Water enters a panel washing robot through a turning pipe above its deck, and this post carries the pipe's rotary union and splits the water to two brushes. It stands over a 16.3 mm hole in a deck that is 8 mm thick there, with a rubber gasket between; the union screws in from above with a G1/2 thread 10 mm long, and two R1/4 fittings, 7 mm long, leave to the front and to the rear, the rear one over a lid that is 20 mm higher than the deck. At 4 bar it must also bear the hose, which hangs on the pipe with 60 N, 643 mm from the post's axis. Yearly number: 300.

Post, foot and stem are all round on one axis, so I turn them as one piece from 6061 bar.

The body is 36 mm across and 49 mm high. A 19.1 mm bore, the core size of G1/2, goes 35 mm down, with the union's thread in its top 13 mm. One cross hole at 27 mm makes both G1/4 ports. That is high enough for the tube to pass over the lid, and the 8.5 mm wall holds the 7 mm fittings. Below the bore 14 mm stays solid, so no water reaches the stem.

The hose gives 60 x 0.643 = 39 N m. A foot 42 mm across spreads this on the deck, and an M16 stem, 20 mm long, pulls it down with a nut from below. The thread ends in a relief 13 mm across. Even if this neck took the whole moment, it would see about 180 MPa, below the 240 MPa at which 6061-T6 yields.

The part in CadQuery (millimetres):

```python
"""Swivel post."""

import cadquery as cq

POST_D = 36
POST_H = 49
POST_STEM = 16
PORT_H = 27
G14 = (13.157, 1.337)
G12 = (20.955, 1.814)

POST_BORE, POST_DEPTH, POST_THREAD, POST_TAIL, POST_RELIEF, POST_RELIEF_D, POST_FOOT_D, POST_FOOT_H = 19.1, 35, 13, 20, 3, 13, 42, 5  # the bore is the core of G1/2 (ISO 228)
POST_PROFILE = [
    (0, -POST_TAIL),
    (POST_STEM / 2 - 1.3, -POST_TAIL),
    (POST_STEM / 2, -POST_TAIL + 1.3),
    (POST_STEM / 2, -POST_RELIEF),
    (POST_RELIEF_D / 2, -POST_RELIEF),
    (POST_RELIEF_D / 2, 0),
    (POST_FOOT_D / 2, 0),
    (POST_FOOT_D / 2, POST_FOOT_H - 1),
    (POST_FOOT_D / 2 - 1, POST_FOOT_H),
    (POST_D / 2, POST_FOOT_H),
    (POST_D / 2, POST_H - 1),
    (POST_D / 2 - 1, POST_H),
    (0, POST_H),
]

post = (
    cq.Workplane("XZ")
    .polyline(POST_PROFILE)
    .close()
    .revolve(360, (0, 0), (0, 1))
    .faces(">Z")
    .workplane(origin=(0, 0, POST_H))
    .cboreHole(POST_BORE, G12[0], POST_THREAD, POST_DEPTH)  # G1/2 for the rotary union
)

# G1/4 on each side
ports = cq.Workplane("YZ", origin=(0, 0, PORT_H)).circle(G14[0] / 2).extrude(POST_D, both=True)

result = post.cut(ports)
```
